When a small helicopter's rotor pushes down, with up to 18 N, something must stop the 4 mm main shaft from dropping through its motor. This part does that, and takes up the end play.

Take the top face of the motor's upper bearing as zero. The part turns with the shaft and must rest on that bearing's inner ring only, which is 5.6 mm in outside diameter. From 3 to 6 mm up, a fixed plate surrounds the shaft with a 6 mm bore. Above the plate, screw heads leave a clear space 11.4 mm across up to 7.6 mm, and servo cases leave 13 mm higher up. The shaft, ground to 3.99 mm, has a flat 0.3 mm deep and 4 mm long, centred 8.7 mm up. An M3 x 2.5 set screw bears on it, reached from the side. Speed is 5,300 rpm. We build 5,000 helicopters a year, with one in each.

The screw can only be reached above the plate, while the bearing lies below it. So the collar has a long nose: 5.4 mm in diameter and 6.4 mm long. It passes the 6 mm bore with 0.3 mm all round and meets the inner ring without touching the rest of the bearing. The nose's end has 10.3 mm² of metal, so 18 N is under 2 MPa, and aluminium will do.

The body is 8.6 mm across and 4.6 mm high, and its underside clears the plate by 0.4 mm. Its wall of 2.3 mm holds the M3 thread, and with the screw down on the flat nothing stands out to catch a wire. The thread is at half the body's height, 8.7 mm above the bearing.

Turning from 6061-T6 bar gives bore, nose and faces true to each other. The bore is reamed to 4 mm, so the collar slides down the shaft by hand.

The model, in build123d:

```python
"""Shaft collar. Origin on the axis, in the body's underside, 6.4 mm above the bearing's top face; z is up.
MOTOR_TOP (the bearing's top face) and COLLAR_Z (the body's underside) are heights above the ground that the helicopter stands on."""

import math
from build123d import *

SHAFT_D = 4
MOTOR_TOP = 54
COLLAR_D, COLLAR_Z, COLLAR_H, COLLAR_NOSE = 8.6, 60.4, 4.6, 5.4
BASE = (Align.CENTER, Align.CENTER, Align.MIN)


def cosd(a):
    return math.cos(math.radians(a))


def sind(a):
    return math.sin(math.radians(a))


def place(origin, z_dir=(0, 0, 1), x_dir=None):
    return Plane(origin, x_dir=x_dir, z_dir=z_dir).location


def outline(corners):
    """A flat face through corners (x, y), or (x, y, radius) where they are rounded."""
    turns = []
    for a, b, c in zip(corners[-1:] + corners[:-1], corners, corners[1:] + corners[:1]):
        at = Vector(*b[:2])
        back, on = (Vector(*a[:2]) - at).normalized(), (Vector(*c[:2]) - at).normalized()
        radius, half = b[2] if len(b) > 2 else 0, back.get_angle(on) / 2
        run = radius * cosd(half) / sind(half)
        turns.append((at + back * run, at + (back + on).normalized() * (radius / sind(half) - radius) if radius else None, at + on * run))
    edges = [Edge.make_three_point_arc(*t) for t in turns if t[1] is not None]
    edges += [Edge.make_line(t[2], u[0]) for t, u in zip(turns, turns[1:] + turns[:1]) if (t[2] - u[0]).length > 1e-6]
    face = Face(Wire(edges))
    return face if face.normal_at().Z > 0 else -face


def turn(corners, mode=Mode.ADD):
    """Revolves a profile of (r, z) about Z."""
    revolve(Plane.XZ * outline(corners), Axis.Z, mode=mode)


def holes(spots, d, depth):
    """Spots are (point, the way in)."""
    with Locations(*[place(*spot) for spot in spots]):
        Cylinder(d / 2, depth, align=BASE, mode=Mode.SUBTRACT)


COLLAR_THREAD = ((-COLLAR_D / 2, 0, COLLAR_H / 2), (1, 0, 0))

nose = MOTOR_TOP - COLLAR_Z
with BuildPart() as collar:
    turn([(0, nose), (COLLAR_NOSE / 2, nose), (COLLAR_NOSE / 2, 0), (COLLAR_D / 2, 0), (COLLAR_D / 2, COLLAR_H), (0, COLLAR_H)])
    Hole(SHAFT_D / 2)
    holes([COLLAR_THREAD], 3, COLLAR_D / 2)

result = collar.part
```
